For each turn of its shaft, this part must move a turret by 45° over 300° of the turn, smoothly, and hold it without play over the other 60°. The turret's axis crosses the shaft's at 90°, 140 away. Its body is Ø150 and carries eight radial rollers, Ø40 × 24, with their middles 85 from its axis. The shaft has a Ø52 seat, 112 long, with a 16 × 10 key and a shoulder at one end, and can be shifted slightly toward the turret. The part must pass through a Ø140 bore on assembly. It turns at 44 rpm either way in splashed gear oil; a roller presses with about 6.2 kN, and twice that at a start. Annual need: 150.

Rolling contact at 6.2 kN wants a hard skin over a tough core, so I use 20MnCr5, carburised. The blank is Ø136 × 116, 2 mm clear all round in the Ø140 bore, and hollowed to radius 76.5, which clears the turret by 1.5.

A tapered rib runs between the rollers; shifting the shaft toward the turret wedges it tight. The groove is ball-milled, with an 8.5 root that a Ø16 cutter can make. After hardening, the bore and the face at the shoulder are ground, and the flanks from them.

About 7 mm stays between groove and bore. The keyway sits 35° from mid-rest, where the groove is shallower; under mid-move it would leave less than 3. Flanks ease off by 0.08 where a roller need not bear, and curve away by 0.3 toward the crest, so no edge digs in. Both ends of the rib are cut back 28 deep, where it would run out thin.

The model, in build123d:

```python
"""Globoidal cam. About x, with its keyway toward +y and the middle of the dwell KEY_TURN before it"""

import functools
import math
from build123d import *

CENTRES = 140
STOPS = 8
STEP = 360 / STOPS
INDEX = 300
DWELL = 360 - INDEX
LEAD = 1
CAM_KEY = (16, 10, 63, 6, 4.3)
KEYWAY_R = 0.5  # in the cam
ROLLER_D = 40
NEEDLE_PLAY = 0.005
CAM_D, CAM_W, CAM_BORE, CAM_THROAT, CAM_HUB_D = 136, 116, 52, 76.5, 96
GROOVE_TOP, GROOVE_FLOOR, GROOVE_WRAP = 66, 106.5, 840  # along a roller's axis, and degrees round the cam
GROOVE_FILLET, ROOT_SLOPES = 8.5, (0, 15, 30, 45, 60, 72, 81, 86, 90)  # the root takes a ball mill of 16; degrees round its fillet, from flank to floor
CAM_SET = 0.05  # the shaft is shifted so far toward the turret, which takes up the play in the rollers' needle bearings and preloads the mesh
PRELOAD, MID_RELIEF = 0.012, 0.007  # once set, each roller is pressed back so far in the dwell, by about 1.2 kN, and by so much less in mid-index
CREST_EASE = (2, 0.3)  # toward the rib's crest a flank curves away: over what height, and how far
BEARS = (2, 47)  # a roller bears between these angles from the line of centres, so that one always bears on either side of it
FLANK_RELIEF, RELIEF_RAMP = 0.08, 4  # beyond them the flank eases off by so much within so many degrees
RIB_END, RIB_END_R, RIB_END_DEEP = (58, 220), 22, 28  # the cuts that end the rib: start from the middle of the index and sweep, radius, depth
KEY_TURN = -35


def polar(radius, angle):
    return radius * math.cos(math.radians(angle)), radius * math.sin(math.radians(angle))


def modified_sine(t):
    """The share of a step that the turret has made at the share t of the index."""
    if t > 1 / 2:
        return 1 - modified_sine(1 - t)
    if t < 1 / 8:
        return (math.pi * t - math.sin(4 * math.pi * t) / 4) / (4 + math.pi)
    return (2 + math.pi * t - 9 / 4 * math.sin(math.pi * (1 + 4 * t) / 3)) / (4 + math.pi)


def table_angle(cam):
    """Where the turret stands when the cam has turned so far from the middle of its dwell."""
    turns, rest = divmod(cam - DWELL / 2, 360)
    return STEP * (turns + modified_sine(min(rest / INDEX, 1)))


def flank_play(swing):
    """Between a roller and a flank before the cam is set; swing is positive for the flank on the side of the line of centres."""
    idle = min(max(BEARS[0] - swing, swing - BEARS[1], 0) / RELIEF_RAMP, 1)
    squeeze = PRELOAD - MID_RELIEF * math.cos(math.pi * swing / STEP) ** 2
    return CAM_SET * math.sin(math.radians(swing)) - NEEDLE_PLAY - squeeze + FLANK_RELIEF * math.sin(idle * math.pi / 2) ** 2


def roller_contact(plane, reach, side, ease=0, slope=0):
    """Where a roller, at that reach from the turret's axis, touches a flank in one plane through the cam's axis: along the axis, and radius."""
    cam, foot = plane, reach - (ROLLER_D / 2 + ease) * math.tan(math.radians(slope))
    for _ in range(12):
        swing = math.radians(table_angle(cam) - STEP / 2)
        rate = (table_angle(cam + 0.01) - table_angle(cam - 0.01)) / 0.02
        arm = CENTRES - reach * math.cos(swing)
        across, up = polar(side * (ROLLER_D / 2 + ease + flank_play(-side * math.degrees(swing))), math.degrees(math.atan2(foot * rate, CENTRES - foot * math.cos(swing))))
        along, out = reach * math.sin(swing) + across * math.cos(swing), arm + across * math.sin(swing)
        cam = plane + math.degrees(math.atan2(up, out))
    return along, math.hypot(out, up)


@functools.cache
def crest_reach(plane, side):
    """The reach at which a flank comes out of the blank's throat or its round."""
    air, steel = GROOVE_TOP, GROOVE_FLOOR - GROOVE_FILLET - 2 * CREST_EASE[0]
    for _ in range(20):
        reach = (air + steel) / 2
        along, radius = roller_contact(plane, reach, side)
        air, steel = (air, reach) if radius < CAM_D / 2 and math.hypot(along, CENTRES - radius) > CAM_THROAT else (reach, steel)
    return steel


def flank_point(plane, reach, side):
    """The same, on the flank as it is eased toward the crest."""
    height, ease = CREST_EASE
    return roller_contact(plane, reach, side, ease * min(max(1 + (crest_reach(plane, side) - reach) / height, 0), 2) ** 2)


def root_point(plane, slope, side):
    """The same, on the root: it is the envelope of a longer roller with a rounded end."""
    out, down = polar(GROOVE_FILLET, slope)
    return roller_contact(plane, GROOVE_FLOOR - GROOVE_FILLET + down, side, out - GROOVE_FILLET, slope)


def cam_plane(plane):
    """The plane through the cam's axis that faces the turret at that angle of the cam."""
    return Plane.XY.rotated((-plane - KEY_TURN, 0, 0))


def groove_section(plane):
    def wall(side):
        """From the mouth down: the points of a straight side, the eased crest, the flank and the root's fillet."""
        def span(start, end, steps):
            return [Vector(flank_point(plane, start + (end - start) * k / steps, side)) for k in range(steps + 1)]

        over, under = (crest_reach(plane, side) + way * CREST_EASE[0] for way in (-1, 1))
        return [span(GROOVE_TOP, over, 1), span(over, under, 2), span(under, GROOVE_FLOOR - GROOVE_FILLET, 5), [Vector(root_point(plane, slope, side)) for slope in ROOT_SLOPES]]

    def edges(straight, *curves):
        return [Edge.make_line(*straight), *[Edge.make_spline(points, parameters=list(range(len(points)))) for points in curves]]

    left, right = edges(*wall(-1)), edges(*[points[::-1] for points in wall(1)])[::-1]
    return cam_plane(plane) * Wire([*left, Edge.make_line(left[-1] @ 1, right[0] @ 0), *right, Edge.make_line(right[-1] @ 1, left[0] @ 0)])


@functools.cache
def cam_groove():
    """The room that a roller sweeps on its way in at one end of the cam and out at the other."""
    return Solid.make_loft([groove_section(180 + turn) for turn in range(-GROOVE_WRAP // 2, GROOVE_WRAP // 2 + 1, 5)])


def cam_blank():
    """About x, hollowed to the turret's round"""
    with BuildPart() as blank:
        with BuildSketch() as section:
            with Locations((0, CAM_BORE / 2)):
                Rectangle(CAM_W, (CAM_D - CAM_BORE) / 2, align=(Align.CENTER, Align.MIN))
            chamfer(section.vertices(), LEAD)
            with Locations((0, CENTRES)):
                Circle(CAM_THROAT, mode=Mode.SUBTRACT)
        revolve(axis=Axis.X)
    return blank.part


def rib_end(side):
    """What is cut from an end face down to the hub, where the rib would run out thin."""
    with BuildSketch(Plane((side * CAM_W / 2, 0, 0), cam_plane(180).y_dir, (-side, 0, 0))) as cut:
        with BuildLine(mode=Mode.PRIVATE):
            way = CenterArc((0, 0), CAM_HUB_D / 2 + RIB_END_R, *RIB_END)
        SlotArc(way.edge(), 2 * RIB_END_R)
    return cut.sketch


with BuildPart() as cam:
    add(cam_blank(), rotation=(-KEY_TURN, 0, 0))
    for side in (1, -1):
        extrude(rib_end(side), RIB_END_DEEP, dir=(-side, 0, 0), mode=Mode.SUBTRACT)
    add(cam_groove(), mode=Mode.SUBTRACT)
    with BuildSketch(Plane.YZ):
        RectangleRounded(CAM_BORE / 2 + CAM_KEY[4], CAM_KEY[0], KEYWAY_R, align=(Align.MIN, Align.CENTER))
    extrude(amount=CAM_W, both=True, mode=Mode.SUBTRACT)

result = cam.part
```
